Near its tip, a gas meter's hollow probe needs a plug that keeps line gas out of the stem, holds two sensor sheaths and carries the ring that stops the probe from blowing out.

Heights are from the upper end of the guard:
- **Guard**, below 0: 17 mm outside, 14.5 mm bore, never taken off.
- **Stem**, from 14 mm up: 18 mm outside, bored 14.5 mm for 4.5 mm, never taken off.
- **Sheaths:** 4 mm outside, 3 mm bore, 3.5 mm either side of the axis, tops at -1 mm, held gas-tight for good. Elements 2.8 mm in diameter are fed into them from above, leads last.
- **Stop ring:** DIN 7993 A18, 1.6 mm wire, centred at 9.5 mm. It meets an 18.3 mm land with 636 N at 25 bar, or 954 N at proof pressure.
- **Seals:** two O-rings, 17.1 mm inside, slide up over the guard and on to the stem.

Gas at -40 to 200 °C. Yearly need: 3,000.

One solid piece, turned and drilled from 316L, closes the stem. The low-carbon grade suits a part with four welds in the gas.

- **Ends:** a 14.4 mm spigot, 4 mm long, centres the guard below and the stem above for welding.
- **Outside:** it grows from 17 to 18 mm over 2 mm. This cone spreads the O-rings gently as they slide from the guard towards the stem.
- **Groove:** round, 0.8 mm deep, so half the wire sits in it and half stands out. The ring is then 19.6 mm across and overlaps the 18.3 mm land by 0.65 mm a side. The O-rings, already stretched to 18 mm, must cross the groove before the stop ring goes on: sharp edges can nick them, and they then leak. Both edges are therefore rounded to 0.1 mm and polished. At proof load the groove's wall bears 954 N / 35 mm² = 27 MPa, against 954 N / 40 mm² = 24 MPa with sharp edges, which is still low.
- **Sheath holes:** pockets 4.05 mm wide and 3 mm deep locate the sheaths. Above them, 3 mm holes continue the sheaths' bores, and 4.5 mm funnels at the top guide the 2.8 mm elements in.

The model, in FreeCAD:

```python
"""Bulkhead."""

import FreeCAD as App
import Part
from FreeCAD import Vector

EDGE = 0.5  # usual chamfer
STEM_D = 18
TIP_L = 54
GUARD_D = 17
GUARD_L = 40
GUARD_BORE = 14.5
STOP_WIRE = 1.6
STOP_GROOVE_R = 0.9
GROOVE_EDGE_R = 0.1  # polished, so that the O-rings cross the groove unhurt
STOP_RING_Z = 9.5
SHEATH_D = 4
SHEATH_BORE = 3
SHEATH_Y = 3.5
SOCKET = 3
SPIGOT = 4


def section(outside):
    """Half section between an outline and the axis."""
    points = outside + [(0, outside[-1][1]), (0, outside[0][1]), outside[0]]
    return Part.Face(Part.makePolygon([Vector(d / 2, 0, z) for d, z in points]))


BULKHEAD_L, SPIGOT_D, FUNNEL_D = TIP_L - GUARD_L, GUARD_BORE - 0.1, 4.5  # guard and stem are both bored for its spigots
BULKHEAD_LOW = [(SPIGOT_D - 1, -SPIGOT), (SPIGOT_D, EDGE - SPIGOT), (SPIGOT_D, 0), (GUARD_D, 0), (STEM_D, 2)]
BULKHEAD_HIGH = [(SPIGOT_D - 1, BULKHEAD_L + SPIGOT), (SPIGOT_D, BULKHEAD_L + SPIGOT - EDGE), (SPIGOT_D, BULKHEAD_L), (STEM_D, BULKHEAD_L)]

bulkhead = section(BULKHEAD_LOW + BULKHEAD_HIGH[::-1]).revolve(Vector(0, 0, 0), Vector(0, 0, 1), 360)
bulkhead = bulkhead.cut(Part.makeTorus((STEM_D - STOP_WIRE) / 2 + STOP_GROOVE_R, STOP_GROOVE_R, Vector(0, 0, STOP_RING_Z)))
groove_edges = [e for e in bulkhead.Edges if e.BoundBox.ZLength < GROOVE_EDGE_R and abs(e.BoundBox.Center.z - STOP_RING_Z) < STOP_GROOVE_R]
bulkhead = bulkhead.makeFillet(GROOVE_EDGE_R, groove_edges)

top = BULKHEAD_L + SPIGOT
funnel_depth = (FUNNEL_D - SHEATH_BORE) / 2  # 90 degree countersink
for y in (SHEATH_Y, -SHEATH_Y):
    bore = Part.makeCylinder(SHEATH_BORE / 2, top + SPIGOT + 2, Vector(0, y, -SPIGOT - 1))
    funnel = Part.makeCone(SHEATH_BORE / 2, FUNNEL_D / 2, funnel_depth, Vector(0, y, top - funnel_depth))
    socket = Part.makeCylinder((SHEATH_D + 0.05) / 2, SOCKET, Vector(0, y, -SPIGOT))
    bulkhead = bulkhead.cut(bore).cut(funnel).cut(socket)

result = bulkhead.removeSplitter()
Part.show(result)
```
